Two idler gears turn independently on one fixed pin in a gear pocket, and this note is about that pin. Take x as running into the aluminium wall, whose face is at 1.

The pocket's floor is at 16, with a blind hole 7 mm wide down to 19. An M3 screw comes through the wall from behind and reaches back to x 14. The gears have 7 mm bores and fill the space from 6.8 to 15.9. The outer one has a recess round its bore, 10.5 mm wide and 1.1 mm deep, on its open side. A third, larger gear sweeps past at 6.2, so nothing should stand out beyond 6.8.

Each idler pushes sideways with up to 110 N, at x 8.8 and 13.4. Vacuum, with vacuum grease. One per stage, 30 a year.

With another gear passing 0.6 mm away, the pin can't be held from the open side. It is a headed stud, pulled into the wall by the M3 screw from behind.

The head is 10 mm wide and 1 mm thick, and lies inside the outer gear's recess from 6.85 to 7.85. It keeps both gears on and stays 0.05 mm below their face. The shank is 6.96 mm, which gives 0.04 mm of running clearance, and its last 3 mm seat in the wall's hole. The thread is 6.5 mm deep and the screw engages 5 mm of it.

At the pocket's floor the bending is 110 x (7.2 + 2.6) = 1080 N mm. The section there is weakened by the thread and has 32 mm³, so it sees 34 MPa. Stainless 303 takes that easily, turns well and needs no coating in vacuum.

CAD program (build123d, mm):

```python
"""Idler stud; z here is the note's x, and runs into the wall."""

from build123d import *

ZP = (0, 0, 1)
ZM = (0, 0, -1)
PITCH = {2: 0.4, 2.5: 0.45, 3: 0.5, 4: 0.7, 5: 0.8, 6: 1}
RUN = 0.04
FLOAT = 0.05
LAYER = {"x": 2.2, "rotation": 6.8, "y": 11.4}
STUD_D = 7
STUD_HEAD = (10, 1)
POCKET_X = 16
CUT = Mode.SUBTRACT
RISING = (Align.CENTER, Align.CENTER, Align.MIN)


def at(point, way=ZP, toward=None):
    """A place whose z axis points along way, and its x axis along toward."""
    return Location(Plane(origin=point, x_dir=toward, z_dir=way))


def outline(points, plane=Plane.XY):
    """A closed sketch through the points; a third number is that corner's radius."""
    with BuildSketch(plane) as sketch:
        with BuildLine():
            Polyline(*[p[:2] for p in points], close=True)
        make_face()
        for x, y, radius in (p for p in points if len(p) == 3):
            fillet(sketch.vertices().sort_by_distance((x, y, 0))[0], radius)
    return sketch.sketch


def holes(points, way, *steps, mode=CUT):
    """Stepped holes that start at the points and run along way; a step is a diameter and its depth."""
    with Locations(*[at(p, way) for p in points]):
        for d, depth in steps:
            Cylinder(d / 2, depth, align=RISING, mode=mode)


def tapped(points, way, d, depth):
    """Blind threads, with the tap drill's hole below them."""
    holes(points, way, (d, depth), (d - PITCH[d], depth + 2.5 * PITCH[d]))


def turned(profile, mode=Mode.ADD):
    """Revolves diameters and heights about z."""
    revolve(outline([(p[0] / 2, *p[1:]) for p in profile], Plane.XZ), Axis.Z, mode=mode)


def stepped(start, steps, lead=0.3):
    """The profile of a shaft from start through its steps (diameter, end, and the length of a taper that leads up to it), with a lead-in at both ends."""
    points = [(0, start)]
    for d, end, *taper in steps:
        before, shoulder = points.pop()
        points += [(before, shoulder - sum(taper)), (d, shoulder), (d, end)]
    (first, _), (last, end) = points[1], points[-1]
    return [points[0], (first - 2 * lead, start), (first, start + lead), *points[2:-1], (last, end - lead), (last - 2 * lead, end), (0, end)]


STUD_SUNK = 3

head = LAYER["rotation"] + STUD_HEAD[1] + FLOAT
with BuildPart() as stud:
    turned(stepped(head - STUD_HEAD[1], [(STUD_HEAD[0], head), (STUD_D - RUN, POCKET_X + STUD_SUNK)], 0.2))
    tapped([(0, 0, POCKET_X + STUD_SUNK)], ZM, 3, 6.5)

result = stud.part
```
